- Double-acting piston that turns a pinion; 1200 a year.
- Datum: cylinder axis, mid-stroke. Bore 16 H7, end faces at ±40 mm. Travel ±4.9 mm.
- Pinion axis 12.5 mm to one side: 20 teeth, module 0.6, 20 degrees, profile shift 0.4, face 6 mm. At mid-stroke one of its tooth gaps faces the piston squarely. Tooth force 141 N at 7 bar.
- The bore is open to the unpressurised gear space within 7 mm of mid-stroke.
- Each end carries a bought lip seal, 16 x 10 x 2.55, and a split plastic guide ring, 14 mm inside and 4 wide. Both go on from the end.
- A disc magnet, 6 x 3 mm, works switches on the side away from the pinion.
- During assembly the piston must be held upright and at a set depth until the pinion is in.
- Air is unoiled and may be damp.

141 N on a 6 mm face loads the small teeth to about 670 MPa. That needs hardened steel, and damp air makes it stainless: 420, turned from bar, toothed, then hardened.

The seals sit 27.5 mm each side of the middle. Even at the end of travel they stay 14 mm from the gear opening, so no lip crosses its edge. The piston is 67 mm long and stops 1.6 mm short of the cylinder's ends.

The body is 15.6 mm across. Only the seals and the guide rings, at ±22 mm, touch the bore; the rings' grooves are ground after hardening. A cone from 8 to 13.6 mm at each end opens the seal as it is pushed on.

The steel would short the magnet's field if it surrounded it, so the magnet stands in an open notch 16 mm long. A 2 mm slot across each end takes the setting key. A pocket in each end saves 5 g but adds 0.6 cm³ of dead air.

CAD program (CadQuery, mm):

```python
"""Rack piston. Along x, with the teeth toward +y and the magnet behind them."""

import math
import cadquery as cq

BORE_Y = 12.5
MODULE, TEETH = 0.6, 20
SHIFT, PRESSURE_ANGLE = 0.4, 20
BACKLASH = 0.05  # off rack and pinion each; it takes up 0.14 of centre distance, and the tolerances need 0.11
RACK_GAPS, RACK_FLAT_L = 14, 28
PITCH_R = MODULE * TEETH / 2
RACK_PITCH = math.pi * MODULE
RACK_LINE = BORE_Y - PITCH_R - SHIFT * MODULE  # from the piston's axis
PISTON_D, PISTON_L = 15.6, 67  # the ends stay 1.6 off the cylinder's end faces at the end of travel
PISTON_HEAD_D, PISTON_NOSE_D, PISTON_NOSE_ANGLE = 13.6, 8, 35  # a cone at each end opens the seal and leads it into its groove
PISTON_POCKET_D, PISTON_POCKET_DEPTH = 6, 22
SETTING_SLOT_W, SETTING_SLOT_DEPTH = 2, 1  # across each end, parallel to the rack, for the setting key
SEAL_GROOVE_D, SEAL_GROOVE_W, SEAL_X = 10, 3, 27.5  # for a 16 x 10 x 2.55 lip seal
GUIDE_BORE = 14
GUIDE_GROOVE_W, GUIDE_X = 4.2, 22
MAGNET_POCKET_D, MAGNET_POCKET_DEPTH, MAGNET_FLOOR = 6.1, 0.5, 4
MAGNET_NOTCH_L, MAGNET_NOTCH_R = 16, 1  # it stands free in a notch, so that the steel doesn't short its field
SIDES = (-1, 1)


def piston_end():
    """(radius, x) of a piston's nose and head, from its end to the middle of the seal's groove."""
    cone = (PISTON_HEAD_D - PISTON_NOSE_D) / 2 / math.tan(math.radians(PISTON_NOSE_ANGLE))
    return [(PISTON_NOSE_D / 2, PISTON_L / 2), (PISTON_HEAD_D / 2, PISTON_L / 2 - cone), (PISTON_HEAD_D / 2, SEAL_X), (PISTON_D / 2, SEAL_X)]


lean = math.tan(math.radians(PRESSURE_ANGLE))
half_gap = RACK_PITCH / 4 + BACKLASH / 2

half = [(PISTON_L / 2, 0), *[(x, r) for r, x in piston_end()]]
piston = (
    cq.Workplane("XY")
    .polyline(half + [(-x, r) for x, r in reversed(half)])
    .close()
    .revolve(360, (0, 0, 0), (1, 0, 0))
)

# grooves for the seals and the guide rings
for x, floor, width in ((SEAL_X, SEAL_GROOVE_D, SEAL_GROOVE_W), (GUIDE_X, GUIDE_BORE, GUIDE_GROOVE_W)):
    grooves = (
        cq.Workplane("XY")
        .pushPoints([(side * x, floor / 2 + PISTON_D / 4) for side in SIDES])
        .rect(width, PISTON_D / 2)
        .revolve(360, (0, 0, 0), (1, 0, 0))
    )
    piston = piston.cut(grooves)

for side in SIDES:
    pocket = (
        cq.Workplane("YZ", origin=(side * PISTON_L / 2, 0, 0))
        .circle(PISTON_POCKET_D / 2)
        .extrude(-side * PISTON_POCKET_DEPTH)
    )
    piston = piston.cut(pocket)

# the flat and its rack, the magnet's notch and the setting slots
rack_top = RACK_LINE + MODULE
rack = [(-RACK_FLAT_L / 2, rack_top + PISTON_D / 2), (-RACK_FLAT_L / 2, rack_top)]
for i in range(RACK_GAPS):
    gap_x = (i - (RACK_GAPS - 1) / 2) * RACK_PITCH
    for side, y in ((-1, MODULE), (-1, -1.25 * MODULE), (1, -1.25 * MODULE), (1, MODULE)):
        rack.append((gap_x + side * (half_gap + y * lean), RACK_LINE + y))
rack += [(RACK_FLAT_L / 2, rack_top), (RACK_FLAT_L / 2, rack_top + PISTON_D / 2)]
rack_cut = cq.Workplane("XY").polyline(rack).close().extrude(PISTON_D, both=True)

notch = (
    cq.Workplane("XY", origin=(0, -MAGNET_FLOOR - MAGNET_POCKET_DEPTH - PISTON_D / 4, 0))
    .rect(MAGNET_NOTCH_L, PISTON_D / 2)
    .extrude(PISTON_D, both=True)
    .edges("|Z")
    .fillet(MAGNET_NOTCH_R)
)
setting_slots = (
    cq.Workplane("XY")
    .rarray(PISTON_L, 1, 2, 1)
    .rect(2 * SETTING_SLOT_DEPTH, SETTING_SLOT_W)
    .extrude(PISTON_D, both=True)
)
piston = piston.cut(rack_cut).cut(notch).cut(setting_slots)

magnet_pocket = (
    cq.Workplane("XZ", origin=(0, -MAGNET_FLOOR, 0))
    .circle(MAGNET_POCKET_D / 2)
    .extrude(PISTON_D / 2 - MAGNET_FLOOR)
)
piston = piston.cut(magnet_pocket)

result = piston
```
